A parcel drone of 14.2 kg loaded lands on two level tubes. Their four ends need feet.

- Each tube end is 20 mm across and cut square; 130 mm of its length is free.
- The tube's axis must lie 18 mm above the ground, since the heights of the aircraft are reckoned from there.
- Standing, a foot bears 35 N. In a crooked landing one foot may meet the whole 139 N first.
- The tube's cut edge must not touch the ground or anyone's shins.
- Feet wear out, and are changed by hand in the field.
- Wet concrete, gravel, sun. 400 a year.

The axis height fixes the outside at 36 mm, which leaves 8 mm of foam under the tube to soften the first contact. Integral-skin foam gives a soft core and a closed, tougher surface in one moulding.

The bore is 19 mm on a 20 mm tube. That squeeze, along 36 mm, holds the foot without glue or screw, and it can still be pulled off. The mouth opens to 21 mm so that it starts easily. A 5 mm end wall covers the tube's cut edge.

The outer corners are rounded at 9 mm, so the foot slides over gravel instead of digging in. Two grooves, 1.2 mm deep, run round it. The shape is round with a bore open at one end, so two mould halves and one core pin form it.

The model, in FreeCAD:

```python
"""Bumper."""

import math
import FreeCAD as App
import Part
from FreeCAD import Vector

BUMPER_D = 36
SKID_D = 20
BUMPER_L, BUMPER_END, BUMPER_GROOVES, BUMPER_GROOVE, BUMPER_BORE = 43, 5, (-10, -23), 1.2, 19


def make_bumper():
    """z outward from the skid's end."""
    mouth = BUMPER_END - BUMPER_L
    r = BUMPER_D / 2
    fillet = 9
    slope = math.atan2(r - (SKID_D / 2 + 4), 9)
    low = mouth + 9 + fillet * math.tan(slope / 2)  # centre height of the lower fillet

    def on_fillet(z, angle):
        return Vector(r - fillet + fillet * math.cos(angle), 0, z + fillet * math.sin(angle))

    edges = []

    def line_to(start, *points):
        for point in points:
            edges.append(Part.LineSegment(start, point).toShape())
            start = point
        return start

    def arc_to(start, middle, end):
        edges.append(Part.Arc(start, middle, end).toShape())
        return end

    start = Vector(0, 0, 0)
    top = BUMPER_END - fillet
    at = line_to(start, Vector(0, 0, BUMPER_END), Vector(r - fillet, 0, BUMPER_END))
    at = arc_to(at, on_fillet(top, math.pi / 4), Vector(r, 0, top))
    for z in BUMPER_GROOVES:
        at = line_to(at, Vector(r, 0, z + BUMPER_GROOVE))
        at = arc_to(at, Vector(r - BUMPER_GROOVE, 0, z), Vector(r, 0, z - BUMPER_GROOVE))
    at = line_to(at, Vector(r, 0, low))
    at = arc_to(at, on_fillet(low, -slope / 2), on_fillet(low, -slope))
    line_to(
        at,
        Vector(SKID_D / 2 + 4, 0, mouth),
        Vector(SKID_D / 2 + 0.5, 0, mouth),
        Vector(BUMPER_BORE / 2, 0, mouth + 2),
        Vector(BUMPER_BORE / 2, 0, 0),
        start,
    )
    section = Part.Face(Part.Wire(edges))
    return section.revolve(Vector(0, 0, 0), Vector(0, 0, 1), 360)


result = make_bumper()
Part.show(result)
```
